At the elbow of each crank in a wooden claw, a link has to turn while lying level about 1.2 mm above the crank, because its other end is held at that height. Both pieces are 3 mm thick. The link's hole is 3.7 mm; the crank's is 2.2 ±0.075 mm and must hold this pin fast. Under the crank, a plastic ring 3.5 mm long with a 2.2 ±0.035 mm bore is pushed on as a lock. The link pushes sideways with up to 31 N. Pupils press the joint together without tools, in a room where water gets spilled. Two go into each of 20,000 kits a year.

Here the height under the head has to be right without any measuring, so the pin stops on a shoulder. The journal above it is 3.5 mm thick and 4.5 mm long. The link needs 1.2 + 3 = 4.2 mm, which leaves 0.3 mm under the head. The journal runs in the 3.7 mm hole with 0.2 mm of play, and its step to the tail rests on the crank.

The tail is 2.3 mm, 0.1 mm over the crank's hole and the ring's bore. Three shallow rolled grooves let the ring settle in. At worst the push acts 3 mm above the crank: 31 × 3 = 93 N·mm on 1.19 mm³, or 78 MPa, which is little for steel.

Upsetting wire forms the head and the thicker journal in one process, so I cold-head it from C10C and plate it with zinc. The shoulder's outer edge is rounded to 0.2 mm and the tail's end is chamfered for pressing in.

CAD program (CadQuery, mm):

```python
"""Elbow pin."""

import cadquery as cq

PLY = 3
ELBOW_JOURNAL_D = 3.5
ELBOW_JOURNAL_L = 4.5  # lets the curved link lie level, above the crank
SHOULDER_EDGE_R = 0.2
TAIL_D = 2.3
TAIL_L = 10
PIN_HEAD_D = 5.5
PIN_HEAD_H = 1
PIN_HEAD_R = 0.5
PIN_NECK_R = 0.1
PIN_LEAD = 0.3
GROOVES = 3  # rolled into the tail; the ring's bore settles into them
GROOVE_D = TAIL_D - 0.2
GROOVE_W = 0.4
GROOVE_PITCH = 0.9
RING_H = 3.5
GROOVE_DEPTHS = [PLY + RING_H / 2 + GROOVE_PITCH * (i - (GROOVES - 1) / 2) for i in range(GROOVES)]  # from the tight ply's near face

journal = (
    cq.Workplane("XY")
    .circle(ELBOW_JOURNAL_D / 2)
    .extrude(ELBOW_JOURNAL_L)
    .faces("<Z")
    .edges()
    .fillet(SHOULDER_EDGE_R)
)
head = (
    cq.Workplane("XY", origin=(0, 0, ELBOW_JOURNAL_L))
    .circle(PIN_HEAD_D / 2)
    .extrude(PIN_HEAD_H)
    .faces(">Z")
    .edges()
    .fillet(PIN_HEAD_R)
)
tail = (
    cq.Workplane("XY")
    .circle(TAIL_D / 2)
    .extrude(-TAIL_L)
    .faces("<Z")
    .edges()
    .chamfer(PIN_LEAD)
)
grooves = (
    cq.Workplane("XZ")
    .pushPoints([(TAIL_D / 2, -depth) for depth in GROOVE_DEPTHS])
    .rect(TAIL_D - GROOVE_D, GROOVE_W)
    .revolve(360, (0, 0, 0), (0, 1, 0))
)

pin = (
    journal.union(head)
    .edges("%CIRCLE")
    .filter(lambda e: abs(e.Center().z - ELBOW_JOURNAL_L) < 1e-4 and e.radius() < PIN_HEAD_D / 2 - 1e-4)
    .fillet(PIN_NECK_R)
    .union(tail)
    .cut(grooves)
)

result = pin
```
